A vacuum gripper's chamber is a flat box, 860 × 1,260 mm outside, and this is the wall on each of its two 860 mm sides. Lid and bottom plate, both 5 mm aluminium, lie 40 mm apart and are welded to it all along. At the corners it is welded to the walls of the long sides, which have the same height and width. The nearest valve in the bottom plate, 22 mm across, has its middle 98 mm in from the outer edge. Inside there is 0.2 bar of vacuum, and the seams must hold it. The outer side gets knocked against cartons and conveyor frames in daily use. 800 a year.

A closed section resists knocks better than a flat strip and gives the plates a broad seat, so I use square tube, 40 × 40 × 3 with 4 mm corners, in 6061-T6. It fills the 40 mm gap exactly and stays clear of the valves.

Both ends are sawn at 45°. The outer side is then 860 long and the middle line 820. A mitre closes the tube's end against its neighbour; a butt joint would leave an open end to plug at each corner.

Once welded, the tube is sealed, and the heated air inside would blow through the last seam. Two 6 mm vents, 215 mm either side of the middle, let it out. They are on the outer side, so the inner wall, which holds the vacuum, stays whole.

The vacuum itself hardly matters: on the 34 mm high inner wall it causes about 1.3 MPa. The 3 mm wall is chosen for welding and for knocks.

CAD program (CadQuery, mm):

```python
"""Short frame tube."""

import cadquery as cq

PEDESTAL_H = 1640
SHOULDER_X, SHOULDER_Z = 350, 675
LINK_L, FORE_L = 1350, 1220
FLANGE_X, FLANGE_Z = 280, -250
POSE = {"A1": -53, "A2": -81, "A3": 75, "A5": 6, "A6": -4}


def make_box_tube(width, height, wall, radius, length):
    bore = (
        cq.Workplane("XY")
        .rect(width - 2 * wall, height - 2 * wall)
        .extrude(length)
        .edges("|Z")
        .fillet(radius - wall)
    )
    return cq.Workplane("XY").rect(width, height).extrude(length).edges("|Z").fillet(radius).cut(bore)


CHAMBER_Z = -225
CHAMBER, SKIN_T, FRAME_TUBE = (860, 1260), 5, 40
FRAME_SECTION = (FRAME_TUBE, FRAME_TUBE, 3, 4)


def frame_vents(length):
    return (
        cq.Workplane("YZ", origin=(FRAME_TUBE / 2, 0, 0))
        .pushPoints([(0, length / 2 + z) for z in (-215, 215)])
        .circle(6 / 2)
        .extrude(-4)
    )


def make_frame_tube(length):
    """Mitred at both ends; length is that of its middle line, and +X is its outer side."""
    t = FRAME_TUBE
    mitres = (
        cq.Workplane("XZ")
        .polyline([(-t, t), (t, -t), (t, length + t), (-t, length - t)])
        .close()
        .extrude(t, both=True)
    )
    return (
        make_box_tube(*FRAME_SECTION, length + 2 * t)
        .translate((0, 0, -t))
        .intersect(mitres)
        .cut(frame_vents(length))
    )


ON_BASE = cq.Location((0, 0, PEDESTAL_H))
ON_COLUMN = ON_BASE * cq.Location((0, 0, 0), (0, 0, 1), POSE["A1"])
ON_LINK = ON_COLUMN * cq.Location((SHOULDER_X, 0, SHOULDER_Z), (0, 1, 0), POSE["A2"])
ON_FORE = ON_LINK * cq.Location((LINK_L, 0, 0), (0, 1, 0), POSE["A3"])
ON_WRIST = ON_FORE * cq.Location((FORE_L, 0, 0), (0, 1, 0), POSE["A5"])
ON_TOOL = ON_WRIST * cq.Location((FLANGE_X, 0, FLANGE_Z), (0, 0, 1), POSE["A6"])
ON_LID = ON_TOOL * cq.Location((0, 0, CHAMBER_Z))


def frame_tube(turn, across, along):
    start = cq.Plane(
        origin=((across - FRAME_TUBE) / 2, (FRAME_TUBE - along) / 2, -SKIN_T - FRAME_TUBE / 2),
        xDir=(1, 0, 0),
        normal=(0, 1, 0),
    )
    place = ON_LID * cq.Location((0, 0, 0), (0, 0, 1), turn) * cq.Location(start)
    return cq.Workplane(obj=make_frame_tube(along - FRAME_TUBE).val().moved(place))


result = frame_tube(90, *CHAMBER[::-1])
```
